This part joins two suction tubes to the valve of a pool cleaner, 30,000 a year. Datum: the midline between the tubes, z toward the hose, x toward the lower tube. At work the midline leans 45 degrees to the floor, with z = 0 at 40 above it. The PVC tubes, 30 mm outside and 27 inside, end at z = 105, x = ±21, and are cemented in. A loose wedge rocks about y at z = 87 on a knuckle of radius 6.25; it reaches 64 from the pivot, is 41.2 wide there, and must find a flat seat 20 degrees either side of the midline, with a port inside its 60 x 25.6 oval pad, centred 32.4 along the seat. From below, the foot's cemented spigot enters from z = 16 to 25, 68.3 x 47.4 at its root. A strap's clip, 17 x 4.2, comes down at x = 43; its barbs catch at z = 35.2. A cover leaves 50.3 across y. Expect 0.3 bar suction, 100 N along the tubes, chlorine, sun and sand.

Chlorine, sun and cemented joints point to ASA, injection moulded. The mould parts in the plane that holds both tubes. One slide then draws the valve chamber downward, and another draws the sockets and the strap's slot upward, so nothing needs a slanted core.

The chamber is a V of 20 degrees a side round a notch of radius 6.5, which gives the knuckle 0.25 mm. Its side walls leave the wedge 1 mm a side for sand and for bending under suction. Each tube's channel narrows from the 27 mm bore and cuts the seat in a port about 55 mm long, inside the 60 mm pad.

The sockets are 25 mm deep with 0.1 mm a side for cement at the bottom, which the draft opens to 0.32 mm near the mouth. At 100 N on one tube the joint sees 100 / (π × 30 × 25) = 0.04 MPa. A web and three gussets tie the sockets together. Three lugs guide the strap, and square ledges under the lowest take its barbs.

CAD program (FreeCAD, mm):

```python
"""Body. The valve chamber with both tube sockets and the strap's lugs."""

import FreeCAD as App
import Part
from FreeCAD import Vector
from math import cos, radians, sin, tan

WALL = 2.5
DRAFT = 1.0
LEAST_DRAFT = 0.6
SEAM = 0.1  # a side, where pieces are cemented or welded
LEAN = 45
AXIS_Z = 40
TUBES = App.Placement(Vector(0, 0, AXIS_Z), App.Rotation(Vector(0, 1, 0), 90 - LEAN))
FLOOR_SIDE = TUBES.inverse()  # the floor's side view, for pieces drawn in this frame
TUBE_D, TUBE_PITCH = 30, 42
TUBE_WALL, SOCKET_DEPTH = 1.5, 25
BODY_MOUTH_S = 130
TUBE_S = BODY_MOUTH_S - SOCKET_DEPTH
BORE_R = TUBE_D / 2 - TUBE_WALL
SOCKET_R, SEAT_R = 17.3, TUBE_D / 2 + SEAM
LEAD_IN = 0.6
PIP_SIZE = (3, 1.8)  # width and height of the pips on the sockets' mouths
PIVOT_S, VEE = 87, 20
NOTCH_R = 6.5
CHAMBER_END_S, BODY_EDGE = 96, 1.5
CHAMBER_HALF, JOINT_S, JOINT_LAND = 22.4, 16, 1.5  # body and foot draw along different axes, so they are two mouldings, cemented together inside the cover
JOINT_LAP, JOINT_T = 9, 1.3  # the foot's tapered spigot, which enters the body all round
CHANNEL_S, CHANNEL_END_S, CHANNEL_END_R = 100, 30, 7.3  # where a channel starts to narrow; where and how slim it ends
BORE_KNEE_S = 71
GUSSET_S, GUSSET_T, GUSSET_HALF = (102, 110.5, 119), 2.2, 16
LUGS, LUG_Z, LUG_STEP, LUG_HALF, LUG_REACH = 3, 36, 9.5, 14, 50
FLAPPER_R = 64
STRAP_W, STRAP_T = 23, 4.2
TAB_W = 17
SLOT_PLAY = 0.2
STRAP_LOW_X = 43
TUBE_SEATS = [Vector(-TUBE_PITCH / 2, 0, 0), Vector(TUBE_PITCH / 2, 0, 0)]


def slope(angle):
    return tan(radians(angle))


def polar(r, angle):
    return r * cos(radians(angle)), r * sin(radians(angle))


def side_view(x, s):
    """A point of the tubes' frame as (x, z) over the floor."""
    at = TUBES.multVec(Vector(x, 0, s))
    return at.x, at.z


def at_station(x, z):
    """The station of the point at x in the tubes' frame that lies z over the floor."""
    return (z - AXIS_Z + x * cos(radians(LEAN))) / sin(radians(LEAN))


PIVOT_X, PIVOT_Z = side_view(0, PIVOT_S)
LEDGE_S = at_station(STRAP_LOW_X - STRAP_T / 2, LUG_Z)  # under the lowest lug, where the strap's barbs catch


def vee_half(r, s):
    """Half the width at station s of a V that touches a circle of radius r about the pivot."""
    return r / cos(radians(VEE)) + (PIVOT_S - s) * slope(VEE)


def contour(points, radii=None, inset=0):
    """The closed wire round a convex polygon, its corners rounded to the radii, then moved inward by inset."""
    radii = radii or [0] * len(points)
    corners = []
    for i, p in enumerate(points):
        u = (p - points[i - 1]).normalize()
        v = (points[(i + 1) % len(points)] - p).normalize()
        corner = p + (v - u) * (inset / u.cross(v).Length)
        if radii[i]:
            r, half_turn = radii[i] - inset, u.getAngle(v) / 2
            reach = r * tan(half_turn)
            middle = corner + (v - u).normalize() * (r / cos(half_turn) - r)
            corners.append([corner - u * reach, middle, corner + v * reach])
        else:
            corners.append([corner])
    edges = []
    for i, corner in enumerate(corners):
        if len(corner) == 3:
            edges.append(Part.Arc(*corner).toShape())
        edges.append(Part.makeLine(corner[-1], corners[(i + 1) % len(corners)][0]))
    return Part.Wire(edges)


def rectangle(width, height, centre):
    """The corners of a rectangle across the tubes."""
    x, y = width / 2, height / 2
    return [centre + Vector(*p) for p in ((x, y, 0), (-x, y, 0), (-x, -y, 0), (x, -y, 0))]


def drafted(points, amount, radii=None):
    """A polygon of the XZ plane, extruded by amount to both sides with the least draft."""
    sections = [
        contour([p + Vector(0, y, 0) for p in points], radii, abs(y) * slope(LEAST_DRAFT))
        for y in (-amount, 0, amount)
    ]
    return Part.makeLoft(sections, True, True)


def tangent_arc(start, end, tangent):
    """The arc from start to end that leaves start along the tangent."""
    length = (end - start).Length
    chord = (end - start).normalize()
    along = Vector(tangent).normalize()
    middle = start + (along + chord) * (length / 2 / (1 + along.dot(chord)))
    return Part.Arc(start, middle, end).toShape()


def joint_spigot(grow):
    """The outside of the spigot that the foot sends into the body, in the tubes' frame; grown, its socket."""
    sections = []
    for s in (JOINT_S, JOINT_S + JOINT_LAP + grow):
        width = 2 * vee_half(NOTCH_R + JOINT_T + grow, s)
        height = 2 * (CHAMBER_HALF + JOINT_T + grow - (s - JOINT_S) * slope(DRAFT))
        sections.append(contour(rectangle(width, height, Vector(0, 0, s)), [1 + grow] * 4))
    return Part.makeLoft(sections, True, True)


def side_walls(grow):
    """What lies between the chamber's side walls, which close in toward the notch."""
    x, low = -1.5 * FLAPPER_R, CHAMBER_HALF + grow
    high, end = low - CHAMBER_END_S * slope(LEAST_DRAFT), JOINT_S + CHAMBER_END_S
    section = Part.makePolygon([
        Vector(x, -low, JOINT_S), Vector(x, low, JOINT_S), Vector(x, high, end), Vector(x, -high, end), Vector(x, -low, JOINT_S),
    ])
    return Part.Face(section).extrude(Vector(3 * FLAPPER_R, 0, 0))


def chamber():
    """The room in which the flapper beats; the faces of the V, round the ports, are its seats and its stops."""
    x, s = polar(NOTCH_R, VEE)
    half = CHAMBER_HALF + WALL
    left, right = Vector(-x, -half, PIVOT_S + s), Vector(x, -half, PIVOT_S + s)
    notch = Part.Arc(left, Vector(0, -half, PIVOT_S + NOTCH_R), right).toShape()
    sides = Part.makePolygon([right, Vector(vee_half(NOTCH_R, 0), -half, 0), Vector(-vee_half(NOTCH_R, 0), -half, 0), left])
    room = Part.Face(Part.Wire([notch] + sides.Edges)).extrude(Vector(0, 2 * half, 0))
    return room.common(side_walls(0)).fuse(joint_spigot(SEAM)).removeSplitter()


def channel(wall):
    """A tube's socket with the channel that narrows from it into the chamber: its outside, or with a wall its bore."""
    if wall:
        start, tangent = Vector(BORE_R - 0.4, 0, BORE_KNEE_S), Vector(-slope(7), 0, -1)
        top = [(BORE_R, TUBE_S), (SEAT_R, TUBE_S), (SEAT_R + 0.22, BODY_MOUTH_S - LEAD_IN), (SEAT_R + LEAD_IN, BODY_MOUTH_S), (0, BODY_MOUTH_S)]
    else:
        start, tangent = Vector(SOCKET_R, 0, CHANNEL_S), Vector(0, 0, -1)
        top = [(SOCKET_R - 0.2, BODY_MOUTH_S - 0.1), (SEAT_R, BODY_MOUTH_S), (0, BODY_MOUTH_S)]
    end = Vector(CHANNEL_END_R - wall, 0, CHANNEL_END_S)
    curve = tangent_arc(start, end, tangent)
    rest = Part.makePolygon([start] + [Vector(r, 0, s) for r, s in top] + [Vector(0, 0, CHANNEL_END_S), end])
    return Part.Face(Part.Wire([curve] + rest.Edges)).revolve(Vector(0, 0, 0), Vector(0, 0, 1), 360)


def lug_slot():
    """The slot for the strap's lower tab, from the body's mouths down."""
    length = BODY_MOUTH_S - at_station(STRAP_LOW_X - STRAP_T, LUG_Z - 1)
    width, height = STRAP_T + 2 * SLOT_PLAY, TAB_W + 2 * SLOT_PLAY
    flare = 2 * length * slope(LEAST_DRAFT)
    low = contour(rectangle(width, height, Vector(STRAP_LOW_X, 0, BODY_MOUTH_S - length)))
    high = contour(rectangle(width + flare, height + flare, Vector(STRAP_LOW_X, 0, BODY_MOUTH_S)))
    return Part.makeLoft([low, high], True, True)


skin, land = NOTCH_R + WALL + 0.3, JOINT_S + JOINT_LAND
flank = [(vee_half(skin, land), 0), (vee_half(skin, land), land), (vee_half(skin, CHAMBER_END_S), CHAMBER_END_S)]
outline = [Vector(x, 0, s) for x, s in flank] + [Vector(-x, 0, s) for x, s in flank[::-1]]
body = drafted(outline, CHAMBER_HALF + 2 * WALL, [0, 4, 4, 4, 4, 0])
body = body.common(side_walls(WALL + 0.1))
body = body.makeFillet(BODY_EDGE, [e for e in body.Edges if abs(e.CenterOfMass.y) > CHAMBER_HALF and e.CenterOfMass.z > JOINT_S + SEAM])

pieces = [channel(0).translated(seat) for seat in TUBE_SEATS]
pip_w, pip_t = PIP_SIZE[0], SOCKET_R - SEAT_R - 1
for seat in TUBE_SEATS:
    for side in (-1, 1):
        y = side * (SOCKET_R + SEAT_R + 0.4) / 2
        pieces.append(Part.makeBox(pip_w, pip_t, PIP_SIZE[1] + 1, Vector(seat.x - pip_w / 2, y - pip_t / 2, BODY_MOUTH_S - 1)))

# web and gussets between the sockets
pieces.append(Part.makeBox(TUBE_PITCH / 2, WALL, BODY_MOUTH_S - CHAMBER_END_S + 0.5, Vector(-TUBE_PITCH / 4, -WALL / 2, CHAMBER_END_S - 1)))
x, t = (TUBE_PITCH - 4) / 2, (GUSSET_T + 0.3) / 2
for s in GUSSET_S:
    pieces.append(drafted([Vector(-x, 0, s - t), Vector(x, 0, s - t), Vector(x, 0, s + t), Vector(-x, 0, s + t)], GUSSET_HALF))

# level lugs for the strap
for z in (LUG_Z + k * LUG_STEP for k in range(LUGS)):
    root = PIVOT_X + NOTCH_R - (PIVOT_Z - z) / slope(LEAN + VEE)
    tip = side_view(LUG_REACH, at_station(LUG_REACH, z))[0]
    lug = [(root, z), (tip + 1, z), (tip + 1.5, z + WALL + 0.2), (root, z + WALL + 0.2)]
    pieces.append(drafted([FLOOR_SIDE.multVec(Vector(px, 0, pz)) for px, pz in lug], LUG_HALF))

# a ledge on each side of the slot, square to the strap's pull
ledge = [(-STRAP_T / 2, 0), (STRAP_T / 2, 0), (STRAP_T / 2, STRAP_T + 1), (-STRAP_T / 2, 1)]
pieces.append(drafted([Vector(STRAP_LOW_X + px, 0, LEDGE_S + ps) for px, ps in ledge], STRAP_W / 2))

body = body.multiFuse(pieces).removeSplitter()
body = body.cut(lug_slot())
body = body.cut(chamber())
for seat in TUBE_SEATS:
    body = body.cut(channel(WALL).translated(seat))

result = body
Part.show(result)
```
